Foot of a small six-axis arm: it carries the turning arm and encloses the first drive. Datum: centre of the underside, x forward, z up, mm.

- Table plate: M10 screws at (±80, ±80); 6 mm dowels at (64, 87), (−64, −87).
- Reducer: fixed output face Ø97 at z 180, twelve M5 on Ø72, hollow shaft Ø54. Its Ø147 flange turns above z 194; a V-ring under it needs 9.
- Motor: 60 square, 120 long, upright, on a sliding plate; belt at z 156, centres 48.7 apart, motor forward. The plate hangs from z 138 by M4 at (39.7, ±36), (57.7, ±36).
- Connector plate at x −89: M4 at (y, z) = (±53, 25), (±53, 90), (±42, 157).
- Bottom cover at z 8: M4 at (−72, ±32), (−28, ±56), (44, ±56), (88, ±32).
- Turret's stop tooth, 16 wide, sweeps radius 83.5 to 97 above z 190; block it just past ±170°.
- Turret's rim, Ø160, turns above z 196. At zero a 4 mm gauge pin lies radially between it and the base's top, in a slot of each, at (0, 78).
- Peaks: 300 N m tilt, 200 N m twist. Coolant.
- 3,000 yearly.

A closed tower with a drive inside needs a core, and 3,000 a year justify a permanent die: A356, gravity die cast with sand cores, T6, then milled and painted.

The tower is a cone cut to four facets with 5 mm walls, on a foot 190 mm square. A scoop in each corner makes room for the foot screws, whose seats are spotted down to 13 mm. The openings for connector plate and bottom cover also support the core and let motor and belt in.

The reducer sits in a Ø149 well with its floor at z 185, which leaves the V-ring its 9 mm. A Ø97 bore centres the output on a 10 mm wall. At peak tilt each M5 sees at most 2 × 300 / (12 × 0.036) = 1,390 N. A slot drains the well.

Two ledges at z 138 carry the motor plate. At the rear an ear, 12 mm wide, rises to z 202 and so overlaps the tooth by 12 mm. Four reamed holes beside the foot screws locate the casting for milling; two of them later take the dowels.

The model, in CadQuery:

```python
"""Base."""

import math
import cadquery as cq

WALL = 5
STOCK = 2
PRINT = 25
DRAFT = math.tan(math.radians(1.5))
FOOT_HALF, FOOT_T, FOOT_R, FOOT_BOLTS = 95, 15, 15, 160
FOOT_DOWELS = (64, 87)
FOOT_DOWEL_D = 6
FOOT_PAD = (40, 63)  # the four feet begin this far from the middle
BASE_UNDER, BASE_TOP, DRUM_R = 8, 195, 80
BASE_CONE_R, BASE_FACET_TOP, TOWER_TOP = 113, 81, 202  # it is cast as high as the stop ear
SCOOP_FROM, SCOOP_R = 53, 34  # room for the foot bolts
REAR_X, REAR_HALF, REAR_EAVE, REAR_RIDGE = -89, 60, 162, 187  # connector box
STOP_EAR, STOP_EAR_HOLE = (-97, 12), (4.2, 4)  # end and width; the turret's stop tooth meets it just past 170 degrees either way
DRAIN = (-24, 8)  # slot from the floor of the reducer's well to the outside: x, width
V_RING_FITTED = 9
FOOT_BADGE = (52, 19, 1)  # raised patch over the notch on each side: length, top, height
HOME_PIN, HOME_DEPTH, HOME_R = 4, 2, 78
GEAR_FLANGE, GEAR_FLANGE_T, GEAR_OUT_D, GEAR_OUT_Z, GEAR_SHAFT = 147, 11, 97, 25, 54
GEAR_OUT_BOLTS = (72, 12, 5)  # circle, count, size
BELT_PITCH, BELT_LENGTH, BELT_DRIVER, BELT_DRIVEN = 5, 245, 22, 36


def pitch_radius(teeth):
    return teeth * BELT_PITCH / (2 * math.pi)


def span():
    """Centre distance of the belt's pulleys."""
    small, large, apart = pitch_radius(BELT_DRIVER), pitch_radius(BELT_DRIVEN), BELT_LENGTH / 2
    for _ in range(20):
        slant = math.asin((large - small) / apart)
        apart = (BELT_LENGTH - small * (math.pi - 2 * slant) - large * (math.pi + 2 * slant)) / (2 * math.cos(slant))
    return apart


S_SEAT_Z = 205
S_DECK_Z = 170
S_PLATE_Z = 138
S_MOTOR_X = span()
S_OUT_Z, S_WELL_Z = S_SEAT_Z - GEAR_OUT_Z, S_SEAT_Z - GEAR_FLANGE_T - V_RING_FITTED
OUTPUT_WALL = 10  # the wall that the output face is bolted to
SLIDE_ALONG, SLIDE_ACROSS = 9, 36  # the motor plate's screws, from the motor's axis
BOTTOM_OPENING = (-66, 82, -51, 51)
BOTTOM_SCREWS = [(x, way * y) for x, y in ((-72, 32), (-28, 56), (44, 56), (88, 32)) for way in (1, -1)]
REAR_OPENING = (-46, 46, 28, 150)  # y, z
REAR_SCREWS = [(way * y, z) for y, z in ((53, 25), (53, 90), (42, 157)) for way in (1, -1)]

LEAD_IN = 0.5
DRILL_POINT = 140
PITCH = {2.5: 0.45, 3: 0.5, 4: 0.7, 5: 0.8, 6: 1, 8: 1.25, 10: 1.5}
CLEARANCE = {2.5: 2.9, 3: 3.4, 4: 4.5, 5: 5.5, 6: 6.6, 8: 9, 10: 12}


def outline(z, x0, x1, y0, y1, radius=0):
    """A rectangle with rounded corners, at a height."""
    sketch = cq.Sketch().rect(x1 - x0, y1 - y0)
    if radius:
        sketch = sketch.vertices().fillet(radius)
    return sketch.moved(cq.Location(cq.Vector((x0 + x1) / 2, (y0 + y1) / 2, z)))


def lofted(*outlines):
    return cq.Workplane("XY").placeSketch(*outlines).loft()


def block(low, high, radius=0, rounded="|Z"):
    """A box between two corners, with its edges along one axis rounded."""
    size = [b - a for a, b in zip(low, high)]
    body = cq.Workplane("XY", origin=low).box(*size, centered=False)
    return body.edges(rounded).fillet(radius) if radius else body


def turned(points):
    """A body of revolution about Z, from (radius, height) points."""
    return cq.Workplane("XZ").polyline(points).close().revolve(360, (0, 0, 0), (0, 1, 0))


def point_length(diameter, angle=DRILL_POINT):
    return diameter / 2 / math.tan(math.radians(angle / 2))


def tapped(places, size, depth):
    """Threaded holes with their tap drill, along the normal of the workplane."""
    core, deep = size - PITCH[size], depth + 3 * PITCH[size]
    tool = turned([(0, 0), (size / 2, 0), (size / 2, depth), (core / 2, depth), (core / 2, deep), (0, deep + point_length(core))]).val()
    return places.eachpoint(lambda loc: tool.moved(loc), True)


def level(z, x=0, y=0):
    return cq.Workplane("XY", origin=(x, y, z))


def base_tower(wall=0):
    """A cone cut to four facets, with a scoop over each foot bolt. Its top is milled down later."""
    low, top = FOOT_HALF - wall, BASE_FACET_TOP - wall
    scoop = lofted(*(outline(z, *[SCOOP_FROM - wall - z / 55, 2 * FOOT_HALF] * 2, SCOOP_R + wall) for z in (0, BASE_TOP + 5)))
    tower = turned([(0, FOOT_T), (BASE_CONE_R - wall, FOOT_T), (DRUM_R - wall, TOWER_TOP), (0, TOWER_TOP)])
    tower = tower.intersect(lofted(*(outline(z, -h, h, -h, h) for z, h in ((FOOT_T, low), (TOWER_TOP, top)))))
    for angle in (0, 90, 180, 270):
        tower = tower.cut(scoop.rotate((0, 0, 0), (0, 0, 1), angle))
    return tower


def rear_box(wall=0):
    half, ridge, eave = REAR_HALF - wall, REAR_RIDGE - wall, REAR_EAVE - wall
    back = REAR_X + 2 * wall if wall else REAR_X - STOCK
    return (
        cq.Workplane("YZ", origin=(back, 0, 0))
        .polyline([(-half - 4, BASE_UNDER), (half + 4, BASE_UNDER), (half, eave), (half - 30, ridge), (30 - half, ridge), (-half, eave)])
        .close()
        .extrude(-back - 40)
        .edges("|X and (not <Z)")
        .fillet(26 - wall)
    )


def at_scoop_foot(edge):
    middle = edge.positionAt(0.5)
    return abs(middle.z - FOOT_T) < 0.1 and max(abs(middle.x), abs(middle.y)) < FOOT_HALF - 5


def base_skin():
    (ear_end, ear_w), (badge_l, badge_top, badge_h) = STOP_EAR, FOOT_BADGE
    foot = lofted(*(outline(z, -h, h, -h, h, FOOT_R) for z, h in ((-STOCK, FOOT_HALF + 0.5), (FOOT_T, FOOT_HALF))))
    skin = foot.union(base_tower()).union(rear_box())
    skin = skin.edges().filter(at_scoop_foot).fillet(3)
    ear = lofted(*(
        outline(z, ear_end - out, WALL - DRUM_R + out, -ear_w / 2 - out, ear_w / 2 + out, 4 + out)
        for z, out in ((REAR_RIDGE - 1, (TOWER_TOP - REAR_RIDGE) * DRAFT), (TOWER_TOP, 0))
    ))
    badge = lofted(*(
        outline(z, -badge_l / 2 - out, badge_l / 2 + out, -FOOT_HALF - badge_h - out / 4, FOOT_HALF + badge_h + out / 4, 2)
        for z, out in ((0, 2), (badge_top, 0))
    ))
    return skin.union(ear).union(badge)


def base_core():
    floor, roof = FOOT_T + 3, S_DECK_Z - STOCK
    well_r, pilot_r, hole_r = GEAR_FLANGE / 2 - 1, GEAR_OUT_D / 2 - STOCK, GEAR_SHAFT / 2 + 3
    room = base_tower(WALL).union(rear_box(WALL))
    room = room.intersect(block((REAR_X + 2 * WALL, -FOOT_HALF, floor), (FOOT_HALF, FOOT_HALF, roof)))  # leaves a land all round the rear opening
    for y in (SLIDE_ACROSS, -SLIDE_ACROSS):  # ledges for the motor plate
        z = S_PLATE_Z - STOCK
        room = room.cut(block((S_MOTOR_X - 14, y - 5, z), (S_MOTOR_X + 14, y + 5, z + 40), 4.5))
    x0, x1, y0, y1 = BOTTOM_OPENING
    room = room.union(block((x0, y0, -PRINT), (x1, y1, floor + 1), 10))
    for x, y in ((FOOT_PAD[0], FOOT_HALF + PRINT), (FOOT_HALF + PRINT, FOOT_PAD[1])):  # relief between the feet
        room = room.union(block((-x, -y, -PRINT), (x, y, BASE_UNDER - STOCK)))
    y0, y1, z0, z1 = REAR_OPENING
    back = -FOOT_HALF - STOCK
    room = room.union(block((back, y0, z0), (back + 24, y1, z1), 8, "|X"))
    return room.union(turned([
        (0, roof - 1), (hole_r, roof - 1), (hole_r, S_OUT_Z + STOCK), (pilot_r, S_OUT_Z + STOCK), (pilot_r, S_WELL_Z + STOCK),
        (well_r, S_WELL_Z + STOCK), (well_r, BASE_TOP + PRINT), (0, BASE_TOP + PRINT),
    ]))


FOOT_SEAT = FOOT_T - 2
out_circle, out_count, out_size = GEAR_OUT_BOLTS
pilot_r = GEAR_OUT_D / 2
ear_hole_r, ear_hole_z = STOP_EAR_HOLE[0] / 2, TOWER_TOP - STOP_EAR_HOLE[1]
BASE_CUTS = {
    "locating holes": level(FOOT_T).rarray(2 * FOOT_DOWELS[0], 2 * FOOT_DOWELS[1], 2, 2).circle(FOOT_DOWEL_D / 2).extrude(-(FOOT_T + STOCK + 1)),
    "feet": block((-100, -100, -STOCK), (100, 100, 0)),
    "bottom cover seat": block((-108, 0.5 - FOOT_PAD[1], BASE_UNDER - STOCK), (108, FOOT_PAD[1] - 0.5, BASE_UNDER), 10),
    "bottom cover threads": tapped(level(BASE_UNDER).pushPoints(BOTTOM_SCREWS), 4, 5),
    "output screw seats": level(S_DECK_Z - STOCK).polarArray(out_circle / 2, 0, 360, out_count).circle(5).extrude(STOCK),
    "motor ledges": level(S_PLATE_Z - STOCK, S_MOTOR_X).pushPoints([(0, SLIDE_ACROSS - 10), (0, 10 - SLIDE_ACROSS)]).circle(19).extrude(STOCK),
    "motor plate threads": tapped(level(S_PLATE_Z, S_MOTOR_X).rarray(2 * SLIDE_ALONG, 2 * SLIDE_ACROSS, 2, 2), 4, 9.5),
    "top": level(BASE_TOP).circle(DRUM_R + 2).extrude(TOWER_TOP - BASE_TOP),
    "reducer well": level(S_WELL_Z).circle(GEAR_FLANGE / 2 + 1).extrude(TOWER_TOP - S_WELL_Z),
    "output pilot": turned([(0, S_WELL_Z), (pilot_r + LEAD_IN, S_WELL_Z), (pilot_r, S_WELL_Z - LEAD_IN), (pilot_r, S_OUT_Z), (0, S_OUT_Z)]),
    "output holes": level(S_OUT_Z).polarArray(out_circle / 2, 0, 360, out_count).circle(CLEARANCE[out_size] / 2).extrude(-(OUTPUT_WALL + STOCK + 0.5)),
    "foot bolt seats": level(FOOT_SEAT).rarray(FOOT_BOLTS, FOOT_BOLTS, 2, 2).circle(11).extrude(FOOT_T - FOOT_SEAT),
    "foot bolt holes": level(0).rarray(FOOT_BOLTS, FOOT_BOLTS, 2, 2).circle(CLEARANCE[10] / 2).extrude(FOOT_T + 1),
    "ear hole": turned([
        (0, TOWER_TOP), (ear_hole_r, TOWER_TOP), (ear_hole_r, ear_hole_z), (0, ear_hole_z - point_length(STOP_EAR_HOLE[0])),
    ]).translate((STOP_EAR[0] + STOP_EAR[1] / 2, 0, 0)),
    "drain": level(S_WELL_Z, DRAIN[0], DRUM_R - 4).slot2D(24, DRAIN[1], 90).extrude(TOWER_TOP - S_WELL_Z),
    "home slot": level(BASE_TOP, 0, HOME_R).slot2D(14, HOME_PIN, 90).extrude(-HOME_DEPTH),
    "connector plate seat": block((-FOOT_HALF - 1, -75, 101 - 84.5), (REAR_X, 75, 101 + 84.5), 10, "|X"),
    "connector plate threads": tapped(cq.Workplane("YZ", origin=(REAR_X, 0, 0)).pushPoints(REAR_SCREWS), 4, 6),
}

piece = base_skin().cut(base_core())
for tool in BASE_CUTS.values():
    piece = piece.cut(tool, clean=False)

result = piece
```
